At the supply end of a mains cable, three live-or-earth pins must be held in place and shielded from fingers. This part does both. Positions are from the mouth plane and the cable's axis, with y sideways and z up.

- It slides over an outlet nose 23 × 15.8 mm. The standard recess is 24.25 × 16.3 mm, 17 mm deep, with 5.5 mm bevels on the two upper corners.
- Pins of 2 × 4 mm stand at (±7, −2) and (0, 2). Each has a collar 4.8 mm across from 18.2 to 19.2 mm, then a 3.2 mm barrel that ends at 26 mm.
- The barrels are crimped once the pins are fixed, by dies from above and below. No stray strand may bridge two of them.
- A soft PVC grip, 23 × 14.5 mm, is moulded on behind. It must stay on at 60 N.
- Each pin is pushed or pulled with up to 20 N.
- Outside limit: 32 × 24 mm. Pins reach 70 °C.
- 1,000,000 a year.

Stiffness at 70 °C and flame resistance point to PBT-GF30 V0, injection moulded round the three pins. The floor runs from 17 to 20 mm, so the collars are buried in it. The shroud is 27.5 × 20 mm outside, with walls of 1.4 to 2.2 mm behind a 0.9 mm chamfer that catches the nose. Half a degree of draft lets the core out, and the recess is to size halfway down.

For the grip I add a hub of 19.2 × 9.2 mm with a lip of 21 × 12 mm. The lip overhangs by about 75 mm², or 0.8 MPa at 60 N, and leaves 1 mm of PVC at its sides. Three pockets in the rear open through windows into the groove, so the PVC ties itself round the lip. Groove and windows open up and down, for two slides.

Two upright dividers, 1.2 mm thick, separate the barrels and leave 1.3 mm beside each for the dies.

The part in FreeCAD (millimetres):

```python
"""Pin carrier."""

import FreeCAD as App
import Part
from FreeCAD import Vector
from math import copysign, radians, sin, sqrt, tan

POLE_PITCH, EARTH_OFFSET = 14, 4
PIN_T, PIN_H, PIN_REACH = 2, 4, 12
RECESS_W, RECESS_H, RECESS_L, RECESS_BEVEL, RECESS_R = 24.25, 16.3, 17, 5.5, 2.5
POWER = [(side * POLE_PITCH / 2, -EARTH_OFFSET / 2) for side in (1, -1)]
EARTH = (0, EARTH_OFFSET / 2)
POLES = [*POWER, EARTH]
DRAFT, CORE_DRAFT = 1, 0.5
NOSE_EDGE_R = 0.8
SHROUD_W, SHROUD_H, SHROUD_L, SHROUD_BEVEL, SHROUD_R = 27.5, 20, 20, 6, 4
SHROUD_EDGE_R, SHROUD_BACK_R, MOUTH_LEAD = 1.5, 0.8, 0.9
HUB_W, HUB_H, HUB_L, HUB_R = 19.2, 9.2, 1.2, 1.5
LIP_W, LIP_H, LIP_T = 21, 12, 1
POCKET_W, POCKET_H, POCKET_R, WINDOW_W = 3.4, 2.8, 0.6, 2.2
DIVIDER_T, DIVIDER_H = 1.2, 9
LIP_END = SHROUD_L + HUB_L + LIP_T
PIN_R = 0.3
COLLAR_X, COLLAR_D, COLLAR_L = 18.2, 4.8, 1
BARREL_D, PIN_END = 3.2, 26


def outline(points, radii):
    """A closed wire through the points, with each corner rounded to its radius."""
    arcs = []
    for i, (point, radius) in enumerate(zip(points, radii)):
        back = (points[i - 1] - point).normalize()
        ahead = (points[(i + 1) % len(points)] - point).normalize()
        half = back.getAngle(ahead) / 2
        inward = (back + ahead).normalize()
        setback = radius / tan(half)
        middle = point + inward * (radius / sin(half) - radius)
        arcs.append((point + back * setback, middle, point + ahead * setback))
    edges = []
    for i, arc in enumerate(arcs):
        following = arcs[(i + 1) % len(arcs)]
        edges.append(Part.Arc(*arc).toShape())
        edges.append(Part.LineSegment(arc[2], following[0]).toShape())
    return Part.Wire(edges)


def rounded(x, width, height, radius, y=0, z=0, wider=0):
    w, h = width / 2 + wider, height / 2 + wider
    corners = [(w, -h), (w, h), (-w, h), (-w, -h)]
    return outline([Vector(x, y + dy, z + dz) for dy, dz in corners], [radius + wider] * 4)


def keyed(x, width, height, bevel, corner_r, edge_r, wider=0):
    """The IEC outline: two bevels above, two round corners below."""
    w, h = width / 2 + wider, height / 2 + wider
    bevel += wider * (2 - sqrt(2))
    side = [(w, -h), (w, h - bevel), (w - bevel, h)]
    points = [*side, *[(-y, z) for y, z in reversed(side)]]
    radii = [corner_r, edge_r, edge_r, edge_r, edge_r, corner_r]
    return outline([Vector(x, y, z) for y, z in points], [r + wider for r in radii])


def prism(wire, length):
    return Part.Face(wire).extrude(Vector(length, 0, 0))


def pin():
    """An IEC 60320 blade of 2 x 4 with a collar and a barrel."""
    tip, barrel_x = RECESS_L - PIN_REACH, COLLAR_X + COLLAR_L
    blade = prism(rounded(tip, PIN_T, PIN_H, PIN_R), COLLAR_X - tip)
    collar = Part.makeCylinder(COLLAR_D / 2, COLLAR_L, Vector(COLLAR_X, 0, 0), Vector(1, 0, 0))
    barrel = Part.makeCylinder(BARREL_D / 2, PIN_END - barrel_x, Vector(barrel_x, 0, 0), Vector(1, 0, 0))
    return blade.fuse(collar).fuse(barrel)


def plug_recess():
    """IEC 60320 C14 recess, to size halfway down, with a lead-in round its mouth."""
    taper = RECESS_L * tan(radians(CORE_DRAFT)) / 2
    sections = []
    for x, wider in ((0, MOUTH_LEAD + taper), (MOUTH_LEAD, taper), (RECESS_L, -taper)):
        sections.append(keyed(x, RECESS_W, RECESS_H, RECESS_BEVEL, RECESS_R, NOSE_EDGE_R, wider))
    return Part.makeLoft(sections, True, True)


def carrier_outside():
    shroud = (SHROUD_W, SHROUD_H, SHROUD_BEVEL, SHROUD_R, SHROUD_EDGE_R)
    taper = SHROUD_L * tan(radians(CORE_DRAFT))
    carrier = Part.makeLoft([keyed(0, *shroud, wider=-taper), keyed(SHROUD_L, *shroud)], True, True)
    back_edges = [e for e in carrier.Edges if all(abs(v.X - SHROUD_L) < 1e-4 for v in e.Vertexes)]
    carrier = carrier.makeFillet(SHROUD_BACK_R, back_edges).cut(plug_recess())
    # The plug body locks behind the lip of this hub, and is tied round it through pockets and windows
    for x, width, height, length in ((SHROUD_L, HUB_W, HUB_H, HUB_L), (LIP_END - LIP_T, LIP_W, LIP_H, LIP_T)):
        carrier = carrier.fuse(prism(rounded(x, width, height, HUB_R), length))
    taper = (LIP_END - SHROUD_L) * tan(radians(DRAFT))
    for y, z in POLES:
        pocket = Part.makeLoft([
            rounded(SHROUD_L, POCKET_W, POCKET_H, POCKET_R, y, -z, -taper),
            rounded(LIP_END, POCKET_W, POCKET_H, POCKET_R, y, -z),
        ], True, True)
        carrier = carrier.cut(pocket)
    for y, z in POLES:
        corner = Vector(SHROUD_L, y - WINDOW_W / 2, copysign(HUB_H / 2, -z) - HUB_H / 4)
        carrier = carrier.cut(Part.makeBox(HUB_L, WINDOW_W, HUB_H / 2, corner))
    # Dividers keep stray strands apart; they stand upright, so that the crimp dies pass between them
    taper = (PIN_END - LIP_END) * tan(radians(DRAFT))
    for y in (-POLE_PITCH / 4, POLE_PITCH / 4):
        divider = Part.makeLoft([
            rounded(LIP_END, DIVIDER_T, DIVIDER_H, DIVIDER_T / 3, y),
            rounded(PIN_END, DIVIDER_T, DIVIDER_H, DIVIDER_T / 3, y, wider=-taper),
        ], True, True)
        carrier = carrier.fuse(divider)
    return carrier


def make_pin_carrier():
    """The hard shroud and its floor, moulded round the three pins and over their collars."""
    carrier = carrier_outside()
    for y, z in POLES:
        carrier = carrier.cut(pin().translated(Vector(0, y, z)))
    return carrier.removeSplitter()


result = make_pin_carrier()
Part.show(result)
```
